Two small levers in a sprinkler's reversing gear must snap from one position to the other, never resting between, and this spring drives them. Their pivots are 20.5 mm apart. The first lever, 1 mm thick, has a 1.3 mm hole 10 mm from its pivot, and swings 14 degrees to each side of the line between the pivots. The second, 3.5 mm thick, has a 1.3 mm hole 7.5 mm from its pivot, and swings 7 degrees to each side.

Both holes lie between the pivots, and in each end position they are on opposite sides of the line. The levers' facing sides are 3.6 mm apart, which is all the depth there is. The spring has to push the holes apart, stay hooked in, and leave them free to turn. It works in spray and grit. The yearly number is 100,000.

In the end positions the holes are 4.7 mm apart; on the way over they close to about 3.1 mm. A compression spring won't fit in so short a gap, so I use a hairpin that lies beside it: a small coil with two 7.5 mm legs.

It is bent from 0.7 mm stainless spring wire, with 2.5 turns of 5.3 mm mean diameter. The coil's rate is 190,000 × 0.24 / (64 × 5.3 × 2.5) = 54 N mm/rad. At 7.5 mm that makes 54 / 7.5² = 0.96 N per millimetre. The legs bend too, and the coil's far side lies 10.2 mm from the hooks, which brings it down to about 0.75 N. In an end position the hooks sit 5.3 mm apart: the holes' 4.7 mm, and 0.3 mm of play at each. A spring made to that width wouldn't push there at all. So its free shape, which the program draws, is 2 mm wider: each leg leans out by 7.85 degrees, and the hooks stand 7.3 mm apart.

It then pushes with 2 × 0.75 = 1.5 N in both end positions, and with 3.6 × 0.75 = 2.7 N on the way over. That stresses the coil's far side to 1.11 × 32 × 2.7 × 10.2 / (π × 0.7³) = 910 MPa, under half of the wire's strength of about 1,950 MPa.

At a pitch of 0.75 mm the coil is 2.5 mm deep, inside the 3.6 mm between the levers. The ends turn outward, one to each side, as hooks 2.5 mm long. One passes through the thin lever, the other reaches into the thick one. Their 0.7 mm wire turns freely in the 1.3 mm holes.

CAD program (FreeCAD, mm):

```python
"""Over-centre spring."""

import math

import FreeCAD as App
import Part
from FreeCAD import Vector

PAWL_AT, PIVOT_SPAN, PIVOT_LINE = Vector(4, 15, 0), 20.5, 160
LEVER_SWING = 28
LEVER_EYE = 10
PAWL_SWING = 14
PAWL_EYE = 7.5
EYE_D = 1.3
TOGGLE_WIRE, TOGGLE_PITCH, TOGGLE_TURNS, TOGGLE_LEG, TOGGLE_BEND, TOGGLE_HOOK = 0.7, 0.75, 2.5, 7.5, 0.8, 2.5
TOGGLE_SPLAY = 7.85  # each free leg leans out by this angle, which sets the hooks 2 mm wider than in an end position


def radial(r, angle):
    return Vector(r * math.cos(math.radians(angle)), r * math.sin(math.radians(angle)), 0)


LEVER_AT = PAWL_AT + radial(PIVOT_SPAN, PIVOT_LINE)
LEVER_EYE_AT = LEVER_AT - radial(LEVER_EYE, PIVOT_LINE + LEVER_SWING / 2)
PAWL_EYE_AT = PAWL_AT + radial(PAWL_EYE, PIVOT_LINE + PAWL_SWING / 2)
TOGGLE_R = ((LEVER_EYE_AT - PAWL_EYE_AT).Length + EYE_D - TOGGLE_WIRE) / 2


def bent_leg(a, corner, b, r):
    """Edges from a to b by way of the corner, which is rounded with radius r."""
    u, v = (a - corner).normalize(), (b - corner).normalize()
    half = u.getAngle(v) / 2
    p, q = corner + u * (r / math.tan(half)), corner + v * (r / math.tan(half))
    mid = corner + (u + v).normalize() * (r / math.sin(half) - r)
    return [
        Part.LineSegment(a, p).toShape(),
        Part.Arc(p, mid, q).toShape(),
        Part.LineSegment(q, b).toShape(),
    ]


def toggle_path():
    """Over-centre hairpin in its free shape: squeezed into the holes, its hooks press lever and pawl apart."""
    turns = TOGGLE_TURNS - 2 * TOGGLE_SPLAY / 360  # the legs wind up the rest as they close
    helix = Part.makeHelix(TOGGLE_PITCH, TOGGLE_PITCH * turns, TOGGLE_R, 0, True)
    helix.Placement = App.Placement(Vector(0, -TOGGLE_LEG, 0), App.Rotation(Vector(0, 0, 1), -TOGGLE_SPLAY))
    coil = helix.Edges[0]
    first, last = coil.FirstParameter, coil.LastParameter
    start, end = coil.valueAt(first), coil.valueAt(last)
    foot, head = start - coil.tangentAt(first) * TOGGLE_LEG, end + coil.tangentAt(last) * TOGGLE_LEG
    hook = Vector(0, 0, TOGGLE_HOOK)
    foot_leg = bent_leg(foot - hook, foot, start, TOGGLE_BEND)
    head_leg = bent_leg(end, head, head + hook, TOGGLE_BEND)
    return Part.Wire([*foot_leg, coil, *head_leg])


path = toggle_path()
d = TOGGLE_WIRE

path_start = path.Edges[0].valueAt(path.Edges[0].FirstParameter)
profile = Part.Wire([Part.Circle(path_start, Vector(0, 0, 1), d / 2).toShape()])
result = path.makePipeShell([profile], True, False)
Part.show(result)
```
